Cables of an overhead robot rise through a swivelling metal post that has no earth connection. Design the piece that keeps them off the metal.

Heights are from the post's foot.
- Post bore: 26 mm diameter up to height 66, then 30.5 mm.
- A plastic elbow is screwed in from above. Its lower end stands at height 77 and its bore is 23 mm.
- A 4 mm pin is pressed into the post wall at height 4.8, its inner end just outside the bore. It must not be able to work inward.
- Eight loose lines pass through as a bundle about 22 mm across. They twist and rub as the post swings ±125°.
- No metal edge may be within the cables' reach, at the foot included.
- It must stay in place without tools or glue, and come out when the elbow is removed.

Dry indoor use, 300 a year.

The piece has to insulate, slide well against cable jackets and hold itself. Acetal does the first two and turns cleanly from bar, so no mould is needed at 300 a year.

The bore is 23 mm, equal to the elbow's, so the cables meet no step. The outside is 25.8 mm, 0.2 under the post's bore, which leaves a 1.4 mm wall. Both mouths are rounded to 1 mm, where the bundle rubs hardest.

A 30 mm head sits on the post's inner shoulder and ends 0.2 mm below the elbow. The elbow shuts it in, so it needs no fastening and the elbow can still be screwed to its own depth. The lower end reaches 3 mm beyond the post's foot, which covers that edge, and the plain wall behind the pin stops it from moving inward.

CAD program (CadQuery, mm):

```python
"""Post liner. Its head is shut in between the post's shoulder and the elbow. The post's foot is at z = 200."""

import cadquery as cq

LEAD_IN = 0.5  # chamfer on the head's outer upper edge

BLOCK_TOP = 221
POST_TOP = 288
POST_BORE = 26
POST_THREAD_LENGTH = 14
BUSH_LENGTH = 16
BUSH_FLANGE_T = 2
POST_SHOULDER = BLOCK_TOP + BUSH_FLANGE_T
BUSH_END = POST_SHOULDER - BUSH_LENGTH
POST_END = BUSH_END - 7
POST_SOCKET_FLOOR, ELBOW_THREAD = POST_TOP - POST_THREAD_LENGTH - 8, (POST_TOP - 11, POST_TOP + 5)
FITTING_BORE, LINER_HEAD, LINER_PLAY, LINER_MOUTH = 23, 30, 0.2, 1
LINER_END, LINER_TOP = POST_END - 3, ELBOW_THREAD[0] - LINER_PLAY

bore, r, head, c = FITTING_BORE / 2, (POST_BORE - LINER_PLAY) / 2, LINER_HEAD / 2, LEAD_IN
half = [(bore, LINER_END), (r, LINER_END), (r, POST_SOCKET_FLOOR), (head, POST_SOCKET_FLOOR), (head, LINER_TOP - c), (head - c, LINER_TOP), (bore, LINER_TOP)]
liner = (
    cq.Workplane("XZ")
    .polyline(half)
    .close()
    .revolve(360, (0, 0), (0, 1))
    .edges("%CIRCLE")
    .edges(cq.selectors.RadiusNthSelector(0))
    .fillet(LINER_MOUTH)
)

result = liner
```
